- One of ten U-shaped tubes that carry condensing propane through a chiller's finned condenser. Together they give off about 690 W to the air.
- Datum: the middle of the core. 52 aluminium fins fill 64 mm to each side of it.
- The 1.5 mm end plates have their inner faces 65 mm from the datum. Fins and plates have 8.15 mm holes; the two for this part are 25 mm apart.
- It is pushed in from the left, through all the fins at once. Afterwards it must touch every fin collar, since the heat passes there.
- On the right, a 6.35 mm tube is brazed 7 mm deep into each open end, reaching to 64 mm from the datum.
- A side panel stands 99 mm left of the datum.
- Pressure: 25 bar at worst.
- 6,000 a year.

Lacing needs a loose tube and heat transfer needs a tight one, so the diameter changes after assembly. I bend soft copper of 7.94 x 0.8 mm, which has 0.1 mm of play all round in the 8.15 mm holes. The legs are then expanded from inside until they fill the collars and grip both end plates.

Expansion also makes the sockets. The bore grows from 6.34 to 6.6 mm, so a 6.35 mm tube now enters, with 0.125 mm all round for the braze. The legs end 71 mm from the middle, which gives the 7 mm lap.

The hole spacing sets the bend's radius at 12.5 mm. That is tight, about 1.6 diameters, and thins the outer wall to some 0.6 mm. Even there, 25 bar gives only 2.5 MPa x 7.3 / (2 x 0.6) = 15 MPa, against about 200 MPa tensile strength. With both legs in one piece, the left side has no joint.

The model, in FreeCAD:

```python
"""Hairpin, stood on its bend: z = 0 is the middle of the core, and up is the brief's right. The origin lies midway between the legs."""

import FreeCAD as App
import Part
from FreeCAD import Vector

PLATE = 1.5
TUBE_D = 7.94
TUBE_PITCH = 25
HAIRPIN_WALL, FIN_HOLE, EXPANDED_BORE = 0.8, 8.15, 6.6  # the hairpins are laced in loose, then expanded
CORE_HALF = 65
TUBE_END = 71
LINE_R = 12.5
SIDES = (-1, 1)


def legs(d, z):
    """Two round bars from height z up to the tube ends."""
    return [Part.makeCylinder(d / 2, TUBE_END - z, Vector(s * TUBE_PITCH / 2, 0, z)) for s in SIDES]


def rod(d):
    """A solid round bar along the hairpin: two legs and the return bend."""
    circle = Part.Circle(Vector(-LINE_R, 0, -TUBE_END), Vector(0, 0, -1), d / 2)
    profile = Part.Face(Part.Wire(circle.toShape()))
    bend = profile.revolve(Vector(0, 0, -TUBE_END), Vector(0, -1, 0), 180)
    return bend.multiFuse(legs(d, -TUBE_END)).removeSplitter()


def hairpin_blank():
    return rod(TUBE_D).cut(rod(TUBE_D - 2 * HAIRPIN_WALL))


start = -CORE_HALF - 2 * PLATE
# the legs, as expanded
part = hairpin_blank().multiFuse(legs(FIN_HOLE, start))
for bore in legs(EXPANDED_BORE, start):
    part = part.cut(bore)

result = part.removeSplitter()
Part.show(result)
```
